- Guards hands from a heated valve's upper half: 80 C metal, a 110 C heater mat, 230 V wiring. 400 a year.
- Datum: bore axis, z from chamber flange, mm.
- Passes the 424 mm pump flange and actuator foot: 10 mm corners centred at (-234, -122), (-249, -179), (-230, -212); 10 mm hollows at (-206, -83), (-133, -179).
- M4 spacers carry it, tops z 120: (-243, -80), (-110, -228), (0, -228), (245, -200), (243, -80).
- Laps the lower shell: top edge z 80, outside radii 180 at (84, -108), 222 at (0, 0), 90 at (-189, -135). 2.3 mm screw pilots, z 74: 40, 65, 90, 115, 140 degrees; y 57, -35 both flanks; y -184 left.
- Bonnet and its cover draw off at y -241.
- Terminal box, right: y -232 to -156, z 40 to 104.
- Reset button: (-135, -218), top z 121.
- Actuator overhead: z 127; 131 beside the flange.

At 400 a year, a cover over half a metre wide would not pay for an injection mould. It is vacuum formed, then routed. Flame-retardant PC suits the mains wiring beneath and stays stiff near the 110 C mat.

- **Wall:** 3 mm, with 3 degrees of draft above the lap and 1.2 on it.
- **Crown at z 126, 119.5 round the back:** its underside clears the reset button by 2 mm; its top passes 1 mm under the actuator. A 22 mm hole admits a fingertip.
- **Five dimples, 3 mm deep:** they bring the sheet down to the spacers and sink the 2.2 mm screw heads.
- **Skirt:** it laps the lower shell by 15 mm, which covers the seam. Its 3.2 mm holes clear 2.9 mm screws.
- **Flange opening:** 1.2 mm clear. Along the front its edge rises into a bead and turns down, which stiffens it.
- **Open end at y -239.5:** 1.5 mm short of the joint, so the bonnet can leave.
- **Terminal box window:** 1 mm clear above the box, at its back and in front, where it stops at y -233 and keeps a 6.5 mm strip of wall. Run out through the open end, it would leave a slot 10.5 mm wide between the box and the bonnet's cover, with 80 C metal within 14 mm of the outside, where a finger can touch it. The strip leaves gaps of only 1 and 3 mm, but ends with the skirt at z 65. The lower shell's designer is asked to stop that shell's window at y -233 too; without that, the slot stays open below the skirt.

The part in CadQuery (millimetres):

```python
"""Upper body shell."""

import cadquery as cq
from math import acos, atan2, cos, degrees, hypot, radians, sin, tan


def polar(r, angle, about=(0, 0)):
    return about[0] + r * cos(radians(angle)), about[1] + r * sin(radians(angle))


def driven(plan):
    return [(*polar(y, DRIVE_ANGLE + 90, polar(x, DRIVE_ANGLE, PIVOT)), r) for x, y, r in plan]


def oblong(x0, y0, x1, y1, r=0):
    return [(x0 + r, y0 + r, r), (x1 - r, y0 + r, r), (x1 - r, y1 - r, r), (x0 + r, y1 - r, r)]


def grown(plan, by):
    return [(x, y, r + by) for x, y, r in plan]


FLANGE_R = 212
ARM = 280
ARM_ANGLE = 40
PIVOT = polar(-ARM, ARM_ANGLE)
DRIVE_ANGLE = 30
SLAB_TOP = 105
JOINT_Y = -241
RIGHT_X = 254
BODY_ROUNDS = [(84, -108, 170), (0, 0, FLANGE_R), (-189, -135, 80)]
PAD_CORNERS = [(12, 60, 10), (-30, 18, 10), (-30, -20, 10)]
PAD_PLAN = [(0, 0, FLANGE_R), *driven([(55.5, 80, -10), *PAD_CORNERS, (71.5, -40, -10)])]
WALL, DRAFT, EDGE_R, JOINT_GAP, COVER_GAP = 3, 3, 6, 3, 1.2
LAP_PLAY, LAP_DRAFT, SHOULDER = 0.4, 1.2, 2
SEAM_GRIP, SEAM_HOLE = 6.8, 3.2
COVER_TOP, RIM_TOP, LAP_LOW, LAP_TOP, SEAM_Z = 126, 119.5, 65, 80, 74
COVER_PLAN = [*grown(BODY_ROUNDS, 10), (-264, -318, 15), (-254, -353, -6), (-236, -363, 12), (12, -340, 204),
              (218, -364, 12), (236, -353, -6), (237, -320, 17), (64, -255, 200)]
BODY_DIMPLES = [(-243, -80), (-110, -228), (0, -228), (245, -200), (243, -80)]
DIMPLE_R, DIMPLE_DEEP = 5.5, 3
BEND_R, BEAD_CIRCLE, BEAD_TOP, BEAD_END = 4.5, 218, 127.5, 10  # the bead runs 10 degrees past the half circle at each end
WELL = (-135, -218)
WELL_HOLE = 22
BOX_Y = -194
BOX_Z = 72
BOX_W = 76
BOX_H = 64
BOX_DEEP = 30
BOX_WINDOW = oblong(BOX_Y - BOX_W / 2 - 1, BOX_Z - BOX_H / 2 - 1, BOX_Y + BOX_W / 2 + 1, BOX_Z + BOX_H / 2 + 1, 3)  # a strip of wall stays in front


def turns(plan):
    """Each circle of a plan as (centre, radius, the angle at which the outline meets it, the angle that it turns)."""
    circles = [(*c, 0)[:3] for c in plan]
    normals = [degrees(atan2(b[1] - a[1], b[0] - a[0]) - acos((a[2] - b[2]) / hypot(b[0] - a[0], b[1] - a[1])))
               for a, b in zip(circles, circles[1:] + circles[:1])]
    return [((x, y), r, start, (end - start) % 360 - 360 * (r < 0))
            for (x, y, r), start, end in zip(circles, normals[-1:] + normals, normals)]


def outline(plan, plane="XY", offset=0):
    arcs = [[polar(r, start + turn * k / 2, centre) for k in range(3)] for centre, r, start, turn in turns(plan)]
    path = cq.Workplane(plane).workplane(offset=offset).moveTo(*arcs[0][0])
    for arc, after in zip(arcs, arcs[1:] + arcs[:1]):
        if arc[0] != arc[2]:
            path = path.threePointArc(arc[1], arc[2])
        path = path.lineTo(*after[0])
    return path.close()


def prism(plan, low, high, plane="XY", taper=0):
    return outline(plan, plane, low).extrude(high - low, taper=taper)


def turned(section, start=0, angle=360):
    return outline(section, "XZ").revolve(angle, (0, 0, 0), (0, 1, 0)).rotate((0, 0, 0), (0, 0, 1), start)


def placed(tool, places):
    return cq.Workplane().pushPoints(places).eachpoint(lambda loc: tool.val().moved(loc))


def beyond(y, side):
    """All that lies on one side (1 or -1) of a plane across Y."""
    return cq.Workplane(origin=(0, y + side * 500, 0)).box(1000, 1000, 1000)


def seam(circle, middle, step, counts):
    """Evenly spaced places on the lap, round one circle of the cover and on along its tangents: (point, outward)."""
    centre, r, start, turn = turns(grown(COVER_PLAN, SEAM_GRIP - WALL))[circle]
    places = []
    for k in counts:
        wanted = (middle - start) % 360 + k * step
        bent = min(max(wanted, 0), turn)
        at = polar(r * radians(wanted - bent), start + bent + 90, polar(r, start + bent, centre))
        places.append(((*at, SEAM_Z), (*polar(1, start + bent), 0)))
    return places


BODY_SEAM = seam(1, 90, 25, range(-4, 5)) + seam(2, 180, 30, [1])


def cover_form(inset):
    """The solid under the upper half of the cover's outside (inset 0) or inside (inset WALL), with a skirt that laps over the other half."""
    top, rim, bend, walls = COVER_TOP - inset, RIM_TOP - inset, BEND_R - inset, grown(COVER_PLAN, -inset)
    lap, shoulder = grown(walls, WALL + LAP_PLAY), LAP_TOP + SHOULDER - 0.4 * inset
    floor = DIMPLE_R + 0.4 * inset
    bead_low = RIM_TOP - EDGE_R
    dimple = turned([(0, top - DIMPLE_DEEP), (floor, top - DIMPLE_DEEP), (DIMPLE_R + 4.9, top - bend, -bend),
                     (DIMPLE_R + 6, top), (0, top + 1)])
    bead = turned([(BEAD_CIRCLE - bend - 0.6, bead_low), (BEAD_CIRCLE + bend + 0.6, bead_low),
                   (BEAD_CIRCLE, BEAD_TOP - BEND_R, bend)], start=180 - BEAD_END, angle=180 + 2 * BEAD_END)
    bead_end = turned([(0, bead_low), (bend + 0.6, bead_low), (0.2, BEAD_TOP - BEND_R, bend - 0.2),
                       (0, BEAD_TOP - inset - 0.2)])
    round_the_flange = prism(walls, LAP_TOP, rim, taper=DRAFT).faces(">Z").edges().fillet(EDGE_R - inset)
    lapped = (
        prism(grown(lap, (shoulder - LAP_LOW) * tan(radians(LAP_DRAFT))), LAP_LOW, shoulder, taper=LAP_DRAFT)
        .union(prism(lap, shoulder, shoulder + WALL + 1, taper=45))
        .edges().filter(lambda e: abs(e.Center().z - shoulder) < 0.1)
        .fillet(bend)
    )
    return (
        prism(walls, LAP_TOP, top, taper=DRAFT)
        .faces(">Z").edges().fillet(EDGE_R - inset)
        .cut(placed(dimple, BODY_DIMPLES))
        .cut(turned(oblong(0, LAP_TOP, BEAD_CIRCLE, top)))
        .cut(beyond(polar(BEAD_CIRCLE, BEAD_END)[1], 1))
        .union(bead)
        .union(placed(bead_end, [polar(BEAD_CIRCLE, BEAD_END), polar(BEAD_CIRCLE, 180 - BEAD_END)]))
        .union(round_the_flange)
        .union(lapped)
    )


cover = cover_form(0).cut(cover_form(WALL)).cut(beyond(JOINT_Y + JOINT_GAP / 2, -1))

for at, out in BODY_SEAM:
    cover = cover.cut(cq.Workplane(cq.Plane(at, (0, 0, 1), out)).circle(SEAM_HOLE / 2).extrude(-3 * WALL))

cover = (
    cover
    .cut(prism(grown(PAD_PLAN, COVER_GAP), SLAB_TOP, BEAD_TOP + 1))
    .cut(prism(BOX_WINDOW, RIGHT_X, RIGHT_X + BOX_DEEP, "YZ"))
    .cut(cq.Workplane(origin=(0, 0, COVER_TOP - DIMPLE_DEEP)).pushPoints(BODY_DIMPLES).circle(5 / 2).extrude(-(WALL + 1)))
    .cut(cq.Workplane(origin=(*WELL, COVER_TOP)).circle(WELL_HOLE / 2).extrude(-WALL))
)

result = cover
```
